This is the forearm of a welding robot. It turns about its own axis and carries the wrist, with drive shafts running inside. The datum is its rear face; distances run forward.

- Rear: a reducer's ring, 147 mm across, with a 105 mm spigot 7 mm long and twelve M5 screws on a 132 mm circle. A bearing carrier of 105 mm sits from 12 to 21 mm.
- The first 16 mm turn inside a 149 mm bore.
- Front face at 760 mm: the wrist has an 84 mm spigot, M5 screws at (±48, ±46.5) mm and 4 mm pins at (±48, 0). Its flange is 108 x 104 mm. A bearing carrier of 84 mm starts at 746 mm.
- A 32 mm shaft turns along the axis.
- Inspection holes of 16 and 6 mm, at 729 and 710 mm in one of the 108 mm wide sides, are shut by push-in plugs. A 4 mm hole at 25 mm takes the gauge that finds the joint's zero.
- Load: bending up to 1,030 N m at the rear, twist up to 80 N m.
- Slim towards the wrist, to reach into corners. Spatter outside.
- 150 a year.

The two ends differ: round and 147 mm wide at the rear, nearly square at the front. A casting joins them in one piece, and at 150 a year a sand mould with a single core suits. A356 keeps the swinging weight down.

Between the ends the tube tapers from 134 to 100 mm, with a wall of about 7 mm, and 5.6 mm under the shallow recess on each side. The modulus at the root is about 85,000 mm³, so 1,030 N m gives 12 MPa. The wall is set by casting and stiffness.

The bearings need both end bores in line. The tube is long for a chuck, so a web with a 40 mm hole stands behind each bore and takes the lathe's tailstock centre. The 32 mm shaft later passes that hole with 4 mm all round. After the first chucking the tube is always held on a turned face.

The rear bore is one 105 mm diameter, 21 mm deep, for both spigot and bearing carrier. The front bore does the same at 84 mm.

The model, in build123d:

```python
"""Arm tube. x runs forward along its axis from abreast of axis 3, the elbow's joint: the rear face lies at x = 205, the front face at 965."""

import math
from collections import namedtuple
from functools import cache
from build123d import *

Screws = namedtuple("Screws", "count m circle")
Key = namedtuple("Key", "shaft z width length")  # DIN 6885 A, on the +x side of the shaft
Bearing = namedtuple("Bearing", "bore outside width split")
Round = namedtuple("Round", "start outside inside edge bevels grooves", defaults=((), 0.5, (), ()))
Belt = namedtuple("Belt", "large small centres idler width teeth lead", defaults=(0,))  # x runs from the large pulley to the small; lead: to the first tooth
Hexagon = namedtuple("Hexagon", "flats start end")
Pocket = namedtuple("Pocket", "name at shape depth over lead", defaults=(0, 0))  # over: stock cleared above the mouth; lead: chamfer
Holes = namedtuple("Holes", "name at points kind d depth m sunk pitch spot", defaults=(0, 0, 0, 0))  # m: the screw; sunk: depth of its counterbore; spot: a wider one
PITCH = {3: 0.5, 4: 0.7, 5: 0.8, 6: 1, 8: 1.25, 10: 1.5, 12: 1.75, 16: 2, 18: 1.5}
COUNTERBORE = {3: 6.5, 4: 8, 5: 10, 6: 11, 8: 15, 10: 18, 12: 20, 16: 30, 18: 25}


def facing(z, origin=(0, 0, 0), x=None):
    """The plane of a face that looks along z."""
    return Plane(origin, x or ((0, 1, 0) if abs(z[0]) == 1 else (1, 0, 0)), z)


def moved(at, x=0, y=0, z=0, turn=0):
    return Plane(at.location * Pos(x, y, z) * Rot(0, 0, turn))


def polar(radius, angle, x=0, y=0):
    return x + radius * math.cos(math.radians(angle)), y + radius * math.sin(math.radians(angle))


def bolt_circle(screws):
    return [polar(screws.circle / 2, (k + 0.5) * 360 / screws.count) for k in range(screws.count)]


def four(a, b, x=0, y=0):
    return [(x + a, y - b), (x + a, y + b), (x - a, y + b), (x - a, y - b)]


def disc(d, x=0, y=0):
    """An outline is a belt laid anticlockwise round circles (x, y, radius); a negative radius is a hollow."""
    return [(x, y, d / 2)]


def oblong(width, height, radius, x=0, y=0):
    return [(u, v, radius) for u, v in four(width / 2 - radius, height / 2 - radius, x, y)]


def hexagon(flats):
    return [(*polar(flats / math.sqrt(3), 60 * k), 0) for k in range(6)]


def grown(shape, by):
    return [(x, y, r + by) for x, y, r in shape]


def rounded(corners):
    """The outline of a polygon whose corners (x, y, radius) run anticlockwise."""
    shape = []
    for before, (x, y, r), after in zip(corners[-1:] + corners[:-1], corners, corners[1:] + corners[:1]):
        a, b = (Vector(p[0] - x, p[1] - y).normalized() for p in (before, after))
        centre = Vector(x, y) + (a + b) * (r / abs(a.cross(b).Z))
        shape.append((centre.X, centre.Y, math.copysign(r, b.cross(a).Z)))
    return shape


def tapped(name, at, points, m, depth, sunk=0, pitch=0):
    return Holes(name, at, points, "tapped", m, depth, m, sunk, pitch or PITCH[m])


def jig_reamed(name, at, points, d, depth):
    return Holes(name, at, points, "reamed to its floor", d, depth + 0.5)


def gauge_hole(way, origin, depth=5, kind=jig_reamed):
    """One on each side of a joint; a two-pin gauge enters both only at the axis's zero"""
    return kind("zero gauge", facing(way, origin), [(0, 0)], PIN_D, depth)


Y = (0, 1, 0)
Z = (0, 0, 1)
NX = (-1, 0, 0)
NY = (0, -1, 0)
FOREARM = 1100  # axis 3 to the wrist centre
STOCK = 3  # on the machined faces of castings
DRAFT = 1.5
SLIP = 0.04  # off a spigot
PRESS = 0.011  # the middle of m5 on a shaft and of M7 in a housing
GLUE_PLAY = 0.08  # off a shaft whose hub is bedded in retaining compound
PIN_D, PIN_L = 4, 12  # small dowels
PLATE = 2
BEARINGS = {
    "698": Bearing(8, 19, 6, 11.5),
    "6701": Bearing(12, 18, 4, 14.2),
    "6901": Bearing(12, 24, 6, 15.8),
    "6802": Bearing(15, 24, 5, 17.9),
    "6902": Bearing(15, 28, 7, 20),
    "6903": Bearing(17, 30, 7, 21.2),
    "6806": Bearing(30, 42, 7, 34),
    "6808": Bearing(40, 52, 7, 44),
}
SEAT_D = {size: b.outside - PRESS for size, b in BEARINGS.items()}
NOSE_END = 221
TUBE_START = 205
ROLL_RING_D = 147
TUBE_PILOT = 105
TUBE_SCREWS = Screws(12, 5, 132)
WRIST_W = 108
WRIST_R = 52
CHEEK_BELT = Belt(56, 35, 85, (36, 16.6), 6, 105)
CROSS_X = -CHEEK_BELT.centres  # from the wrist centre back to the wrist's two short cross shafts
FORK_X = -135
FORK_SPIGOT = (84, 3)
FORK_POINTS = four(48, 46.5)
FORK_DOWELS = [(48, 0), (-48, 0)]
Mitre = namedtuple("Mitre", "module count bore nose front back hub key backlash", defaults=(None, 0.03))  # z from the apex; nose: where a front hub begins; hub: corners (diameter, z)
HOLLOW_MITRE = Mitre(2.5, 20, 30, 22, 22, 55.2, [(42, 52), (33.8, 52), (33.8, 55.2)], Key(30, 44, 5, 14))
APEX_X = FOREARM + CROSS_X  # along the tube
FRONT_BEARING_X = APEX_X - HOLLOW_MITRE.back - BEARINGS["6806"].width
MIDDLE_END = 226
TUBE_ROOT, TUBE_END = 226, FOREARM + FORK_X
TUBE_FLARE, TUBE_SQUARE = TUBE_END - 85, TUBE_END - 35
TUBE_D, TUBE_TIP_D, TUBE_CORNER_D = 134, 100, 147
TUBE_WALL, TUBE_CORE_D, TUBE_WEB = 7, 40, 6
TUBE_PLUGS = {16: facing(Z, (TUBE_END - 31, 0, WRIST_R + 1)), 6: facing(Z, (TUBE_END - 50, 0, WRIST_R + 1))}  # by the sizes of their holes
TUBE_PAD = rounded([(250, -30, 6), (620, -17, 8), (620, 17, 8), (250, 30, 6)])
TUBE_PAD_RECESS = rounded([(262, -24, 4), (580, -13, 5), (580, 13, 5), (262, 24, 4)])
TUBE_FRONT = Plane.YZ.offset(TUBE_END)
RETAINER, RETAINER_X = (38, FORK_SPIGOT[0] - 0.6, PLATE), APEX_X - HOLLOW_MITRE.back  # a ring under the wrist's spigot shuts the front bearing in
FRONT_CARRIER = Round(FRONT_BEARING_X - 2, [(FORK_SPIGOT[0] - SLIP, RETAINER_X)], [(RETAINER[0], FRONT_BEARING_X), (SEAT_D["6806"], RETAINER_X)])  # slides in with its bearing
TUBE_BORES = [
    Pocket("reducer pilot H7", facing(NX, (TUBE_START, 0, 0)), disc(TUBE_PILOT), MIDDLE_END - TUBE_START, lead=1),
    Pocket("wrist pilot H7", TUBE_FRONT, disc(FORK_SPIGOT[0]), TUBE_END - FRONT_CARRIER.start, lead=0.5),
]
TUBE_COLLAR = [(ROLL_RING_D - 2, TUBE_START), (ROLL_RING_D, TUBE_START + 1), (ROLL_RING_D, TUBE_ROOT)]
TUBE_HOLES = [
    tapped("wrist screws", TUBE_FRONT, FORK_POINTS, 5, 14),
    jig_reamed("wrist dowels", TUBE_FRONT, FORK_DOWELS, PIN_D, PIN_L / 2),
    tapped("reducer screws", facing(NX, (TUBE_START, 0, 0)), bolt_circle(TUBE_SCREWS), TUBE_SCREWS.m, 11),
    gauge_hole(Y, (TUBE_ROOT + 4, TUBE_D / 2, 15), 6),
    *(Holes("inspection hole", at, [(0, 0)], "drilled", d, 20) for d, at in TUBE_PLUGS.items()),
]


def outline(shape):
    """The face inside a belt that is laid round circles."""
    if len(shape) == 1:
        x, y, r = shape[0]
        return Face(Wire.make_circle(r, Plane((x, y, 0))))
    spans, edges = [], []
    for (x0, y0, r0), (x1, y1, r1) in zip(shape, shape[1:] + shape[:1]):
        lean = max(-1, min(1, round((r0 - r1) / math.hypot(x1 - x0, y1 - y0), 13)))
        normal = math.degrees(math.atan2(y1 - y0, x1 - x0) - math.acos(lean))
        spans.append((normal, polar(r0, normal, x0, y0), polar(r1, normal, x1, y1)))
    for (x, y, r), (arrive, _, start), (leave, end, onward) in zip(shape, spans[-1:] + spans[:-1], spans):
        if r and math.dist(start, end) > 1e-4:
            turn = (leave - arrive) % 360 if r > 0 else -((arrive - leave) % 360)
            edges.append(Edge.make_three_point_arc(start, polar(r, arrive + turn / 2, x, y), end))
        if math.dist(end, onward) > 1e-4:
            edges.append(Edge.make_line(end, onward))
    return Face(Wire(edges))


def prism(shape, at, height, mode=Mode.ADD, draft=0):
    extrude(at * outline(shape), height, taper=draft, mode=mode)


def spin(profile, at=Plane.XY, mode=Mode.ADD):
    """Revolves corners (diameter, z) about the z of a plane."""
    section = Face(Wire.make_polygon([at.from_local_coords((d / 2, 0, z)) for d, z in profile]))
    revolve(section, Axis(at.origin, at.z_dir), mode=mode)


def slab(shape, at, below, above, edges=(0, 0), drafts=(DRAFT, DRAFT)):
    """A body that is drafted both ways from a parting plane, with rounded edges."""
    with BuildPart() as body:
        for side, height, draft in zip((-1, 1), (below, above), drafts):
            if height:
                face = outline(shape)
                extrude(face if side > 0 else -face, height, taper=draft)
        for end, radius in zip((0, -1), edges):
            if radius:
                fillet(body.faces().sort_by(Axis.Z)[end].edges(), radius)
    return at * body.part


def staircase(start, steps):
    levels = [start] + [z for _, z in steps]
    return [corner for (d, z), low in zip(steps, levels) for corner in ((d, low), (d, z))]


def pilot_drill(holes):
    """Diameter and full depth of the drill that makes or prepares a hole."""
    if holes.kind == "tapped":
        return round(holes.d - holes.pitch, 1), holes.depth + 2 * holes.pitch
    return (holes.d - 0.2, holes.depth + 1) if holes.kind == "reamed" else (holes.d, holes.depth)


def hole_cutters(holes, above=0.5):
    d, depth = pilot_drill(holes)
    steps = ([(holes.spot or COUNTERBORE[holes.m], -holes.sunk)] if holes.sunk else []) + [(holes.d, -holes.depth)] + [(d, -depth)] * (d < holes.d)
    with BuildPart(mode=Mode.PRIVATE) as hole:
        spin([(0, above), *staircase(above, steps), (0, -depth - d / 2 * math.tan(math.radians(20)))])
    return [holes.at.location * Pos(x, y) * hole.solid() for x, y in holes.points]


def machine(cuts):
    """Cuts pockets, seats, flats and holes out of the piece in hand."""
    for cut in cuts:
        if isinstance(cut, Holes):
            add(hole_cutters(cut), mode=Mode.SUBTRACT)
        elif isinstance(cut, Hexagon):
            waste = outline(disc(2 * cut.flats)) - outline(hexagon(cut.flats - GLUE_PLAY))
            extrude(Pos(0, 0, cut.start) * waste, cut.end - cut.start, dir=Z, mode=Mode.SUBTRACT)
        elif cut.lead:
            x, y, r = cut.shape[0]
            mouth = [(2 * (r + cut.lead), 0)] + [(2 * (r + cut.lead), cut.over)] * bool(cut.over)
            spin([(0, -cut.depth), (2 * r, -cut.depth), (2 * r, -cut.lead), *mouth, (0, cut.over)], moved(cut.at, x, y), Mode.SUBTRACT)
        else:
            prism(cut.shape, cut.at.offset(-cut.depth), cut.depth + cut.over, Mode.SUBTRACT)


@cache
def tube_skin():
    taper = math.degrees(math.atan((TUBE_D - TUBE_TIP_D) / 2 / (TUBE_FLARE - TUBE_ROOT)))
    crest = Plane(facing(NY, (TUBE_ROOT, -TUBE_D / 2, 0)).location * Rot(0, taper, 0) * Pos(-TUBE_ROOT, 0, 0))
    pad = slab(grown(TUBE_PAD, 3), crest.offset(-11), 0, 12, (0, 2), (0, 15))
    recess = slab(TUBE_PAD_RECESS, crest.offset(2), 3.5, 0, drafts=(20, 0))
    with BuildPart() as square:
        add(slab(oblong(140, 2 * WRIST_R + 2, 2, TUBE_SQUARE), Plane.XZ, WRIST_W / 2, WRIST_W / 2, drafts=(1, 1)))
        fillet([e for e in square.edges().filter_by(Axis.X) if abs(e.center().Y) > 1], 0.9)
        spin([(0, TUBE_FLARE), (TUBE_TIP_D, TUBE_FLARE), (TUBE_CORNER_D, TUBE_SQUARE), (TUBE_CORNER_D, TUBE_END + STOCK), (0, TUBE_END + STOCK)], Plane.YZ, Mode.INTERSECT)
    with BuildPart() as skin:
        start = TUBE_START - STOCK
        collar = [(0, start), (ROLL_RING_D + 2 * STOCK, start), (ROLL_RING_D + 2 * STOCK, NOSE_END - 2)]
        spin([*collar, (TUBE_D, TUBE_ROOT), (TUBE_TIP_D, TUBE_FLARE), (0, TUBE_FLARE)], Plane.YZ)
        add([square.part, pad, pad.mirror(Plane.XZ)])
        add([recess, recess.mirror(Plane.XZ)], mode=Mode.SUBTRACT)
    return skin.part


@cache
def tube_room():
    rear, front = TUBE_PILOT - 2 * STOCK, FORK_SPIGOT[0] - 2 * STOCK
    first, last = MIDDLE_END + 2, FRONT_CARRIER.start - 2
    rear_end = [(0, TUBE_START - 15), (rear, TUBE_START - 15), (rear, first), (TUBE_CORE_D, first), (TUBE_CORE_D, first + TUBE_WEB), (rear, first + TUBE_WEB)]
    middle = [(TUBE_D - 2 * TUBE_WALL - 1, first + 2 * TUBE_WEB), (TUBE_TIP_D - 2 * TUBE_WALL, TUBE_FLARE), (TUBE_TIP_D - 8, TUBE_SQUARE)]
    front_end = [(front, last - TUBE_WEB), (TUBE_CORE_D, last - TUBE_WEB), (TUBE_CORE_D, last), (front, last), (front, TUBE_END + 15), (0, TUBE_END + 15)]
    with BuildPart() as room:
        spin(rear_end + middle + front_end, Plane.YZ)
    return room.part


with BuildPart() as tube:
    add(tube_skin())
    add(tube_room(), mode=Mode.SUBTRACT)
    spin([(0, TUBE_START), *TUBE_COLLAR, (2 * TUBE_D, TUBE_ROOT), (2 * TUBE_D, 0), (0, 0)], Plane.YZ, Mode.SUBTRACT)
    split(bisect_by=TUBE_FRONT, keep=Keep.BOTTOM)
    machine(TUBE_BORES + TUBE_HOLES)

result = tube.part
```
